- Covers the belt drive on a swivelling baseplate, on the side toward a patient's leg.
- Datum: the ball screw's axis, at mid-thickness of the baseplate; v runs toward the motor, s toward the patient.
- Baseplate: 86 wide, v -84 to 106, front face at s 15. M4 threads in both side edges at v 58 and 88, s 11.
- Inside: pulleys 68 across at v 0 and 36 across at v 73; screw heads up to s 49.
- Passing through: a turning nut 28 across at v 0; two fixed tubes 35 across at v -50, 19 to each side.
- Swivel collars, 16 across, on both edges at v 0, s 0. Stop pins, 10 across, stand out of both edges at v -24, s 0.
- A bellows is glued on in front, 79 wide inside, v -83.5 to 19.
- Room: bearing blocks 45 mm to each side; a frame plate at s 30 to 36 with an opening 90 wide, v -95 to 119; a panel with a window at s 73, while the drive swings 6 degrees each way.
- 300 a year.

Between bearing blocks 90 mm apart, an 86 mm baseplate leaves 2 mm a side. One millimetre of sheet fits, so the guard is 88 mm wide. DC01 folds cleanly at that thickness.

It is one laser-cut blank with four folds. The side walls reach down to s 6 and overlap the baseplate's edges, where four M4 screws hold them. The end flaps stop 1 mm above the baseplate. The front face lies at s 52, which leaves 2 mm over the screw heads, and it stays flat as a seat for the bellows.

Holes of 36 mm clear the fixed tubes by 0.5 mm all round. The nut turns, so it gets 34 mm, or 3 mm all round. A shallow round notch in each side wall clears the swivel collar by 2 mm. Swung by 6 degrees, the far end reaches about s 63, still short of the panel. In the same swing, the end at v -88 keeps 2.7 mm from the edge of the frame plate's opening. The sheet is powder-coated black.

CAD program (OpenSCAD, mm):

```openscad
// Belt guard. Lies on its front face, legs up: y is v, and z is 52 - s, from the front face toward the baseplate. The bellows are glued to that face.

$fn = 96;

eps = 0.01;
SIDES = [-1, 1];  // to each side of the ball screw
BED_X = 43;
BED_S = 15;
NUT_D = 28;
GUIDE_X = 19;
GUIDE_V = -50;
GUIDE_D = 35;
STUB_COLLAR = [16, 2];
GUARD_T = 1;
GUARD_S = [6, 52];
GUARD_V = [-85, 103];
GUARD_SCREWS = [58, 88];
GUARD_SCREW_S = 11;

middle = (GUARD_V[0] + GUARD_V[1]) / 2;
half = (GUARD_V[1] - GUARD_V[0]) / 2;
t = GUARD_T;

// A rectangle that stands on y = 0, with its lower corners rounded.
module trough(half, high, r) {
    hull() {
        for (side = SIDES)
            translate([side * (half - r), r])
                circle(r);
        translate([-half, r])
            square([2 * half, high - r]);
    }
}

// A U that stands on y = 0: half its inner width, its height, its inner radius and its thickness.
module channel(half, high, r, t) {
    difference() {
        trough(half + t, high, r + t);
        translate([0, t])
            trough(half, high - t + eps, r);
    }
}

// A hole along x through both legs.
module cross_hole(r, v, z) {
    translate([0, v, z])
        rotate([0, 90, 0])
            cylinder(r = r, h = 2 * (BED_X + t + 1), center = true);
}

difference() {
    union() {
        translate([0, middle, 0])
            rotate([90, 0, 0])
                linear_extrude(2 * half, center = true)
                    channel(BED_X, GUARD_S[1] - GUARD_S[0], t, t);
        translate([0, middle, 0])
            rotate([90, 0, 90])
                linear_extrude(2 * (BED_X - 2 * t), center = true)
                    channel(half + 2 * t, GUARD_S[1] - BED_S - 1, t, t);
    }
    translate([0, 0, -eps])
        cylinder(r = NUT_D / 2 + 3, h = t + 2 * eps);
    for (side = SIDES)
        translate([side * GUIDE_X, GUIDE_V, -eps])
            cylinder(d = GUIDE_D + 1, h = t + 2 * eps);
    for (v = GUARD_SCREWS)
        cross_hole(2.5, v, GUARD_S[1] - GUARD_SCREW_S);
    cross_hole(STUB_COLLAR[0] / 2 + 2, 0, GUARD_S[1]);
}
```
